Under the left edge of a helicopter drone's 2 mm floor deck runs a stiffening rail that also clamps two landing legs and anchors the belly fittings. Measured from the rotor axis (nose toward −x) and down from the deck's underside, M3 x 20 cap screws rise through it at x −112, −56 and 48, y −22, into posts above the deck; leg ends 13 mm wide and 5.5 mm thick lie against the deck at 45 degrees, centred on the last two; outside the rail, M2 screws at x −63.5 and 55.5, y −29.5 hold them to the deck too. A 2.9 mm screw enters from above at x 108, and another from below at x 12 through a bracket that touches the rail 14 mm down and wraps its outer side at y −26.1; an M3 screw at x −10 and a 2.2 mm screw at x 126.5 enter that side 6 mm down. Each leg presses down with up to 80 N in a hard landing, the last screw pulls with up to 35 N, and ten rails a year are needed.

One piece must stiffen the deck, trap two slanted legs and take screws from three directions. Sintered PA12 suits that at ten a year: the 45 degree notches and cross holes need no extra set-ups, and nylon takes thread-forming screws well.

The rail is 248 mm long, 8 mm wide and 14 mm deep, as the bracket asks; toward the tail its underside rises by 3 mm. The notches are 13.4 mm wide and 5.5 mm deep, so the legs lie flush with the deck's underside. They stop a leg from turning into line with the rail, but on its M3 screw alone it could swing about 25 degrees the other way, toward square; its M2 screw, 10.6 mm further out, prevents that. The M3 heads sink 3.5 mm into the bottom. That leaves 14 − 5.5 − 3.5 = 5 mm of nylon between head and leg. At 80 N the head's 14.7 mm² ring presses with 5.4 MPa, which nylon bears easily.

The M3 screw from the side gets a 4 mm hole for a heat-set insert, because a fine machine thread holds poorly in nylon. The 2.9 and 2.2 mm screws form their own threads in 2.3 and 1.7 mm pilots.

The part in build123d (millimetres):

```python
"""Left rail. x and y start at the rotor axis; z points up, and the deck's underside is z = 97."""

import math
from build123d import *

SIDES = (-1, 1)
Y = Vector(0, 1, 0)
Z = Vector(0, 0, 1)
FOOT = (Align.CENTER, Align.CENTER, Align.MIN)
CUT = Mode.SUBTRACT
CLEAR = {2: 2.2, 2.2: 2.5, 2.5: 2.8, 2.9: 3.2, 3: 3.4}
PILOT = {2.2: 1.7, 2.9: 2.3}
LOWER_DECK_Z = 97
RAIL_X0, RAIL_X1, RAIL_Y, RAIL_W, RAIL_H = -118, 130, 22, 8, 14
RAIL_Z, RAIL_FACE = LOWER_DECK_Z - RAIL_H, RAIL_Y + RAIL_W / 2
RAIL_KNEE, RAIL_RISE, RAIL_SINK, RAIL_SCREW_X = 40, 3, 3.5, 108
GEAR_X, FOOT_X, FOOT_Y, LEG_ANGLE = -4, 139, 109, 45
LEG_W = 13
LEG_PAD = 5.5
LUG_X = -10
LUG_Z = 91
BRACE_X, BRACE_Z = 126.5, 91
BRACKET_SCREW_X = 12


def seat(at, way=Z, across=None):
    """The place of a part whose z points along way."""
    return Location(Plane(at, x_dir=across, z_dir=way))


def outline(corners, plane=Plane.XY):
    """A face through corners (x, y) or (x, y, radius)."""
    with BuildSketch(plane) as sketch:
        Polygon(*[c[:2] for c in corners], align=None)
        for x, y, r in [c for c in corners if len(c) > 2 and c[2]]:
            fillet(sketch.vertices().sort_by_distance((x, y, 0))[0], r)
    return sketch.sketch


def boss(at, way, d, length, mode=Mode.ADD):
    with Locations(seat(at, way)):
        Cylinder(d / 2, length, align=FOOT, mode=mode)


def hole(at, way, d, depth):
    boss(at, way, d, depth, CUT)


def leg_way(a, b):
    return Vector(a * math.cos(math.radians(LEG_ANGLE)), b * math.sin(math.radians(LEG_ANGLE)), 0)


def leg_run(y):
    """How far along the leg, from its toe, it crosses y."""
    return (y - FOOT_Y) / math.sin(math.radians(LEG_ANGLE))


def on_leg(a, b, run, z=0):
    return Vector(GEAR_X + a * FOOT_X, b * FOOT_Y, z) + leg_way(a, b) * run


STANDOFFS = [(x, s * RAIL_Y) for x in (-112, *[on_leg(a, 1, leg_run(RAIL_Y)).X for a in SIDES]) for s in SIDES]

y = -RAIL_Y
with BuildPart() as rail:
    side = [(RAIL_X0, RAIL_Z), (RAIL_KNEE, RAIL_Z), (RAIL_X1, RAIL_Z + RAIL_RISE), (RAIL_X1, LOWER_DECK_Z), (RAIL_X0, LOWER_DECK_Z)]
    extrude(outline(side, Plane.XZ.offset(RAIL_Y)), RAIL_W / 2, both=True)
    for a in SIDES:  # slanted notches for the legs
        with Locations(seat(on_leg(a, -1, leg_run(RAIL_Y), LOWER_DECK_Z - LEG_PAD), Z, leg_way(a, -1))):
            Box(40, LEG_W + 0.4, LEG_PAD, align=FOOT, mode=CUT)
    for x, _ in STANDOFFS[::2]:
        hole((x, y, RAIL_Z), Z, CLEAR[3], RAIL_H)
        hole((x, y, RAIL_Z), Z, 6, RAIL_SINK)
    hole((RAIL_SCREW_X, y, LOWER_DECK_Z), -Z, PILOT[2.9], 9)
    hole((BRACKET_SCREW_X, y, RAIL_Z), Z, PILOT[2.9], 9)
    hole((BRACE_X, -RAIL_FACE, BRACE_Z), Y, PILOT[2.2], RAIL_W)
    hole((LUG_X, -RAIL_FACE, LUG_Z), Y, 4, RAIL_W)  # heat-set insert M3

result = rail.part
```
